This is the moving front bar of a 2.8 kg robot vacuum that hits furniture at 0.3 m/s. It slides back 4 mm and trips a switch. Sizes are from the body's centre and the floor; "out" means to each side.

- Slot in the body: 28.6 to 40.6 mm high, 155.8 mm out, body radius 175.
- Two fixed 7 mm sleeves, 38 out, 152 ahead; 2.6 mm of height under their heads, from 28.6.
- Two springs, 6 mm across, 9 out, 34.1 high; rear ends 155 ahead, 15 long at rest.
- Switch levers 100.5 out. They trip between 120.3 and 117.3 ahead, and must not go past 117.3.
- Stop ribs 95 out, faces 131.6 ahead.
- Guide ribs, outer faces 146 out, 73 to 84 ahead.
- A soft strip seats on radius 174.6. Its five barbs, 5 × 2.6 mm, sit at 0, 62 and 125 out, 32.9 high, and grip a 3.2 mm wall.

50,000 a year.

The bar has to slide freely, even from a slanting knock, and spare the switches. I mould it in ABS as an arc of 174.6 mm radius, 310 mm wide and 10.3 mm high, with a 3.2 mm wall for the barbs.

- Two 2 mm tabs have slots 7.3 mm wide and 11 mm long, which give the 7 mm sleeves exactly 4 mm of travel.
- A shoe at each end runs 0.45 mm outside its guide rib. A slanting knock bears on the near shoe, so friction can't wedge the slide.
- The flange's inner edge, at 166 mm radius, meets the stop ribs after about 4.15 mm, so a hard corner hit ends there.
- Fingers 1.4 mm thick push the levers to 117.3 mm at full travel, which covers the whole tripping range. They flex if a lever bottoms early.
- Ribs 6.6 mm apart hold each spring.

The tool opens vertically; one side core forms the five barb windows.

The model, in CadQuery:

```python
"""Bumper."""

import math
import cadquery as cq

WALL = 3.2
THIN = 2
DRAFT = 0.6


def both(*spots):
    """Each spot on the left and on the right."""
    return [(side * x, y) for side in (1, -1) for x, y in spots]


NOSE_Z = (29, 36)
BUMPER_W = 155
BUMPER_TRAVEL = 4
BUMPER_R = 174.6
BUMPER_Z = (28.9, 39.2)
FLANGE_R = 166
GUIDE_X, GUIDE_Y, GUIDE_PLAY = 146, (-84, -77), 0.45  # each end slides on a rib inside it
BARBS = (-125, -62, 0, 62, 125)
BUMPER_POSTS, SLEEVE_OD = both((38, -152)), 7
BUMPER_SPRING_X = 9
BUMPER_SPRING_Y = (-170, -155)
BUMP_SWITCH = (107, -112)
LEVER_AT, LEVER_L, LEVER_LIFT, LEVER_PRESS = (-5.4, 5.3), 12.8, 12.5, 13.1  # it trips 6.8 +-1.5 from its holes, and is pressed to 5.3


def block(x0, x1, y0, y1, z0, z1):
    return cq.Workplane("XY", origin=((x0 + x1) / 2, (y0 + y1) / 2, z0)).rect(abs(x1 - x0), abs(y1 - y0)).extrude(z1 - z0)


def rib(x0, x1, y0, y1, top, bottom):
    """A rib of the given size at its top, widening toward its bottom."""
    grow = (top - bottom) * math.tan(math.radians(DRAFT))
    return (
        cq.Workplane("XY", origin=((x0 + x1) / 2, (y0 + y1) / 2, bottom))
        .rect(abs(x1 - x0) + 2 * grow, abs(y1 - y0) + 2 * grow)
        .extrude(top - bottom, taper=DRAFT)
    )


BARB_Z = sum(NOSE_Z) / 2 + 0.4
FINGER_X = BUMP_SWITCH[0] - LEVER_AT[0] - LEVER_L + 0.9
FINGER_Y = BUMP_SWITCH[1] - LEVER_AT[1] - 0.15 - LEVER_L * math.sin(math.radians(LEVER_LIFT - LEVER_PRESS)) - BUMPER_TRAVEL

low, high = BUMPER_Z
slope = math.tan(math.radians(DRAFT))
bumper = (
    cq.Workplane("XZ")
    .polyline([
        (BUMPER_R, low),
        (BUMPER_R - (high - low) * slope, high),
        (BUMPER_R - WALL + (high - low - THIN) * slope, high),
        (BUMPER_R - WALL, low + THIN),
        (BUMPER_R - WALL, low),
    ])
    .close()
    .revolve(360, (0, 0, 0), (0, 1, 0))
)

# flange, slotted tabs, guide shoes, spring seats and switch fingers
flange = (
    cq.Workplane("XY", origin=(0, 0, low))
    .circle(BUMPER_R - WALL / 2)
    .circle(FLANGE_R)
    .extrude(THIN)
    .intersect(block(-134, 134, -200, 0, low - 1, high))
)
bumper = bumper.union(flange)

shoe_limit = cq.Workplane("XY", origin=(0, 0, low)).circle(BUMPER_R - 1).extrude(THIN)
for side in (1, -1):
    shoe = block(side * (GUIDE_X + GUIDE_PLAY), side * BUMPER_W, GUIDE_Y[0] - 8, GUIDE_Y[1], low, low + THIN)
    bumper = bumper.union(shoe.intersect(shoe_limit))  # a slanting knock bears on the near one, where friction can't wedge the slide

bumper = bumper.intersect(
    cq.Workplane("XY", origin=(0, -130, low)).rect(2 * BUMPER_W, 140).extrude(high - low, taper=DRAFT)
)

tabs = (
    cq.Workplane("XY", origin=(0, 0, low))
    .pushPoints([(x, y - 9.5 / 2) for x, y in BUMPER_POSTS])
    .slot2D(9.5 + 14, 14, 90)
    .extrude(THIN)
)
r = SLEEVE_OD / 2 + 0.15
slots = (
    cq.Workplane("XY", origin=(0, 0, low))
    .pushPoints([(x, y - BUMPER_TRAVEL / 2) for x, y in BUMPER_POSTS])
    .slot2D(BUMPER_TRAVEL - 0.3 + 2 * r, 2 * r, 90)
    .extrude(THIN)
)
bumper = bumper.union(tabs).cut(slots)

seat = BUMPER_SPRING_Y[0]
for x in (BUMPER_SPRING_X, -BUMPER_SPRING_X):
    for u, end in ((-3.9, seat + 3.4), (3.9, seat + 3.4), (-1.2, seat), (1.2, seat)):
        bumper = bumper.union(rib(x + u - 0.6, x + u + 0.6, seat - 3, end, high - 1.5, low + 1))

front, rear = FINGER_Y - 3.3, FINGER_Y - 1.9
finger_end = math.sqrt((BUMPER_R - 1.5) ** 2 - front**2)
for side in (1, -1):
    tip = rib(side * (FINGER_X - 0.7), side * (FINGER_X + 0.7), front, FINGER_Y, high - 2, low)
    arm = rib(side * (FINGER_X - 0.7), side * finger_end, front, rear, high - 2, low)
    bumper = bumper.union(tip.union(arm))  # they give once the lever has bottomed

for x in BARBS:
    y1 = -math.sqrt((BUMPER_R - WALL - 0.5) ** 2 - (abs(x) + 2.6) ** 2)
    bumper = bumper.cut(block(x - 2.6, x + 2.6, -200, y1, BARB_Z - 1.4, BARB_Z + 1.4))

result = bumper
```
